This is the lower floor of a small six-legged robot, and it carries the six hip servos. Datum: the robot's vertical axis. The hip axes stand 33.5 mm out, every 60 degrees, outputs up. Each servo's case, 22.8 x 12.2 mm, is centred 28.2 mm out. It comes up from below until its 2.5 mm thick ears touch your underside, and rises 4.3 mm past that face. The ear holes, 2.3 mm, lie 14.3 and 42.1 mm out; the outer one's 2.2 mm screw comes from above and bites in a piece below the ear.

Midway between hips, 25 mm out, stand six 6.35 mm spacers with No. 4-40 threads (2.84 mm). Twelve leads with plugs of about 8 x 2.5 mm rise through the middle. Leg brackets sweep past 18 mm outside each hip axis. A foot pushes up with 2 N, 79 mm beyond its hip. We need 30 a year.

At 30 a year a filament print in PLA is the cheap way to get windows, bosses and recesses in one piece. It is a 3 mm plate printed with its underside on the bed, so the face that the ears bear on is flat.

Each window is 23.4 x 12.8 mm, 0.3 mm clear all round, because the screws place the servo. Between neighbouring windows 5.4 mm of plate remains at the narrowest. The inner ear is screwed from below with a 2.2 x 9.5 mm tapping screw. It reaches 7 mm past the ear, more than the plate's thickness, so a boss adds 4.5 mm there. The outer screw only passes through, in a 2.6 mm hole.

Recesses 0.8 mm deep locate the spacers, so their screws needn't. A 20 mm hole in the middle takes the leads. The lobes stay within about 14 mm of each hip axis on the outside, clear of the brackets.

The model, in FreeCAD:

```python
"""Lower base."""

import FreeCAD as App
import Part
from FreeCAD import Vector

LEGS = 6
HIP_R = 33.5  # body centre to hip axis
CASE_L, CASE_W = 22.8, 12.2
CASE_END = 6.1  # output axis to the near end
CASE_MID = CASE_END - CASE_L / 2
EAR_PITCH = 27.8
EAR_NEAR, EAR_FAR = CASE_MID + EAR_PITCH / 2, CASE_MID - EAR_PITCH / 2
BODY_HOLE = 3.4  # left as printed
TAP_PILOT = 1.8
TAP_CLEAR = 2.6
EDGE_BREAK = 0.3
SEAT_PLAY = 0.3  # each side of a servo case, where two screws place it
PUSH_FIT = 0.1  # each side, where a print is placed by what it is pushed over
PLATE_T = 3
LOWER_TIP, LOWER_TIP_HALF, LOWER_SHOULDER, LOWER_WAIST = 12.5, 7, 8.5, 37.5
LOBE_HALF = 11.5
LEAD_HOLE = 20
SPACER_R = 25
SPACER_D = 6.35
SPACER_SEAT = 0.8
BOSS_H, BOSS_D = 4.5, 5  # take the hip servos' inner ear screws
Z_AXIS = Vector(0, 0, 1)


def mirrored(points):
    """A whole outline from its half on one side of the x axis."""
    return [*points, *[(x, -y) for x, y in reversed(points) if y]]


def turned(point, angle):
    """A point turned about the z axis."""
    return App.Rotation(Z_AXIS, angle).multVec(point)


def polar(radius, z=0, start=0):
    """One point per leg, evenly spaced on a circle."""
    return [turned(Vector(radius, 0, z), start + k * 360 / LEGS) for k in range(LEGS)]


def lobed_outline(lobe, waist):
    """Six lobes over the hips, joined by scallops that reach in to the waist radius."""
    step = 360 / LEGS
    corners = [Vector(HIP_R + x, y, 0) for x, y in lobe]
    edges = []
    for k in range(LEGS):
        points = [turned(c, k * step) for c in corners]
        edges += [Part.LineSegment(a, b).toShape() for a, b in zip(points, points[1:])]
        middle = turned(Vector(waist, 0, 0), (k + 0.5) * step)
        following = turned(corners[0], ((k + 1) % LEGS) * step)
        edges.append(Part.Arc(points[-1], middle, following).toShape())
    return Part.Face(Part.Wire(edges))


def spacer_seats():
    """Six recesses that place the spacers, from a plate's face at z = 0 downward, with their screw holes."""
    seat_r = SPACER_D / 2 + PUSH_FIT
    seats = []
    for p in polar(SPACER_R, start=180 / LEGS):
        seats.append(Part.makeCylinder(seat_r, SPACER_SEAT, p - Z_AXIS * SPACER_SEAT))
        seats.append(Part.makeCone(seat_r, seat_r + EDGE_BREAK, EDGE_BREAK, p - Z_AXIS * EDGE_BREAK))
        seats.append(Part.makeCylinder(BODY_HOLE / 2, PLATE_T, p - Z_AXIS * PLATE_T))
    return seats[0].multiFuse(seats[1:])


lobe = mirrored([(LOWER_SHOULDER, -LOBE_HALF), (LOWER_TIP, -LOWER_TIP_HALF)])
base = lobed_outline(lobe, LOWER_WAIST).extrude(Vector(0, 0, PLATE_T))
base = base.makeFillet(3, [e for e in base.Edges if e.BoundBox.ZLength > PLATE_T / 2])

bosses = [Part.makeCylinder(BOSS_D / 2, BOSS_H, p) for p in polar(HIP_R + EAR_FAR, PLATE_T)]
base = base.multiFuse(bosses).removeSplitter()

pocket_l, pocket_w = CASE_L + 2 * SEAT_PLAY, CASE_W + 2 * SEAT_PLAY
pocket = Part.makeBox(pocket_l, pocket_w, PLATE_T + BOSS_H, Vector(HIP_R + CASE_MID - pocket_l / 2, -pocket_w / 2, 0))
openings = [pocket.rotated(Vector(0, 0, 0), Z_AXIS, k * 360 / LEGS) for k in range(LEGS)]
openings.append(Part.makeCylinder(LEAD_HOLE / 2, PLATE_T + BOSS_H))
base = base.cut(openings).removeSplitter()

bottom = min(base.Faces, key=lambda f: f.CenterOfMass.z)
inner_wires = [w for w in bottom.Wires if not w.isSame(bottom.OuterWire)]
base = base.makeChamfer(0.3, [e for w in inner_wires for e in w.Edges])

through = PLATE_T + BOSS_H + 2
holes = [Part.makeCylinder(TAP_CLEAR / 2, through, p) for p in polar(HIP_R + EAR_NEAR, -1)]
holes += [Part.makeCylinder(TAP_PILOT / 2, through, p) for p in polar(HIP_R + EAR_FAR, -1)]
base = base.cut(holes)
base = base.cut(spacer_seats().translated(Vector(0, 0, PLATE_T))).removeSplitter()

result = base
Part.show(result)
```
